The owner of a robotic mower sets the cutting height with this hand control, at five positions 35° apart, against about 0.4 N·m. Heights are above the ground, on the control's axis. It turns a cam whose 12 × 8 mm post rises from a shoulder at 189.8 to 200 and takes a 4.2 mm screw with a 9 mm washer. The housing's floor is at 196.5, in a well 72 mm across, with an 18.3 mm hole and an O-ring for an 18 mm stem. A mark on the housing, to the mower's left of the well, is there to read the setting by. Two 6 mm balls, opposite each other on a 25 mm radius, push up with 4.8 N each and should rest with their centres at 201.5. A closed lid passes 227 mm over the axis and falls forward at 15°. It is outdoors, opened in all weathers, and 50,000 are made a year.

Sun and wet hands suggest ASA, moulded in one piece. An 18 mm stem passes the O-ring and has a rectangular socket for the cam's post, with a flared mouth to find it. One screw from above holds both together, its washer sunk in a 9.4 mm recess.

Ten spherical dimples, five for each ball, are 0.5 mm deep. The ball leaves a dimple at about 34°, so two balls at 4.8 N and 25 mm hold 0.16 N·m before friction.

The grip is a bar about 61 mm long, 14 mm wide and 12 mm high. At 0.4 N·m the fingers push with about 7 N at each end. Its top lies at 219.2, just under the sloping lid when it points forward. It is cored from below to a 2.4 mm roof, so its ends don't sink. Over the stem it can't be cored: about 5 mm stays solid between the screw's recess and each core, and as much in the stem on each long side of the socket. Shallow sinks are likely there, so the stem must be measured where the O-ring runs, and the mould corrected until it is round to 0.1 mm.

Four ribs stand 0.3 mm above the floor and take a downward push. Ten engraved ticks, five on each side of the bar, show the setting against the housing's mark. The post enters the socket either way round, and with five ticks on one side only, a knob fitted half a turn off would have its nearest tick 40° or more from the mark. With ten it reads right both ways.

The part in CadQuery (millimetres):

```python
"""Knob. Five dimples for each ball, five ticks on each side of the bar. z counts from the ground, angles run anticlockwise from the mower's right, with the knob at the lowest cut."""

import math
import cadquery as cq

CAM_TURN = 140
KNOB_FLOOR, KNOB_R, KNOB_STEM, KNOB_KEY, KNOB_GRIP = 196.5, 33, 18, (12, 8), 12
KNOB_SLEEVE_Z, KEY_TOP, KNOB_SEAT = 190.5, 200, 203
KNOB_FLOAT = (0.3, 0.7)                     # under the knob's ribs, and over the cam's shoulder
DETENT_R = 25
DETENT_BALL = 6
DETENT_Z = 201.5
DETENT_DEEP = 0.5


def tan(degrees):
    return math.tan(math.radians(degrees))


def block(w, l, r, z0, z1, draft, x=0):
    """A rectangle with round corners at z0, drawn up to z1 and narrowing on the way."""
    outline = cq.Sketch().rect(w, l).vertices().fillet(r)
    return cq.Workplane("XY", origin=(x, 0, z0)).placeSketch(outline).extrude(z1 - z0, taper=draft)


def peg(z0, z1, d, draft):
    """A round boss or core pin from its root z0 to its tip z1, d across at the tip."""
    h = abs(z1 - z0)
    return cq.Solid.makeCone(d / 2 + h * tan(draft), d / 2, h, cq.Vector(0, 0, z0), cq.Vector(0, 0, math.copysign(1, z1 - z0)))


foot, track = KNOB_SLEEVE_Z - KNOB_FLOAT[1], DETENT_Z + DETENT_BALL / 2 - DETENT_DEEP
top, bar = track + 3.2, 90 + CAM_TURN / 2

# disc and stem
knob = (
    cq.Workplane("XZ")
    .polyline([(0, foot + 0.2), (KNOB_STEM / 2 - 0.6, foot + 0.2), (KNOB_STEM / 2 - 0.04, foot + 1), (KNOB_STEM / 2 + 0.09, track), (KNOB_R - 2.3, track),
               (KNOB_R - 2.1, KNOB_FLOOR + 1), (KNOB_R, KNOB_FLOOR + 1), (KNOB_R - 0.3, top), (0, top)])
    .close()
    .revolve(360, (0, 0, 0), (0, 1, 0))
    .faces(">Z").edges().fillet(2)
)

# grip bar, along x until the knob is turned
grip = block(2 * KNOB_R - 5, 14, 5, top - 1, top + KNOB_GRIP, 4).faces(">Z").edges().fillet(2)
knob = knob.union(peg(top - 1, top + KNOB_GRIP - 2, 14.4, 4)).union(grip)

# ribs around the stem, 2 thick at their lower edge
rib_h = track + 1 - (KNOB_FLOOR + KNOB_FLOAT[0])
rib_in, rib_out = KNOB_STEM / 2 - 0.5, 13.5
grow = 2 * rib_h * tan(0.6)
ribs = (
    cq.Workplane(cq.Plane((0, 0, track + 1), (1, 0, 0), (0, 0, -1)))
    .polarArray((rib_in + rib_out) / 2, 45, 360, 4)
    .rect(rib_out - rib_in + grow, 2 + grow)
    .extrude(rib_h, taper=0.6)
)
knob = knob.union(ribs)

# pockets under the grip
for x in (18.5, -18.5):
    knob = knob.cut(block(18.6, 8.6, 2.5, track - 1, top + KNOB_GRIP - 2.4, 3, x))

knob = knob.rotate((0, 0, 0), (0, 0, 1), bar)

# socket for the key, with a lead-in, and the screw's bore and seat
key_w, key_l = KNOB_KEY
knob = (
    knob
    .cut(block(key_w + 0.2, key_l + 0.2, 2.1, foot, KEY_TOP, 0.6))
    .cut(block(key_w + 2, key_l + 2, 3, foot, foot + 1.6, 35))
    .cut(cq.Workplane("XY", origin=(0, 0, foot)).circle(4.5 / 2).extrude(top - foot))
    .cut(peg(top + KNOB_GRIP + 1, KNOB_SEAT, 9.4, 0.6))
)

# dimples and ticks
for half in (0, 180):  # the knob fits either way round
    dimples = (
        cq.Workplane("XY", origin=(0, 0, DETENT_Z))
        .polarArray(DETENT_R, half, CAM_TURN, 5)
        .sphere(DETENT_BALL / 2 + 0.02, combine=False)
    )
    ticks = (
        cq.Workplane("XY", origin=(0, 0, top - 0.5))
        .polarArray(KNOB_R - 5.5, half, CAM_TURN, 5)
        .rect(5, 1.2)
        .extrude(7.5)
    )
    knob = knob.cut(dimples).cut(ticks)

result = knob
```
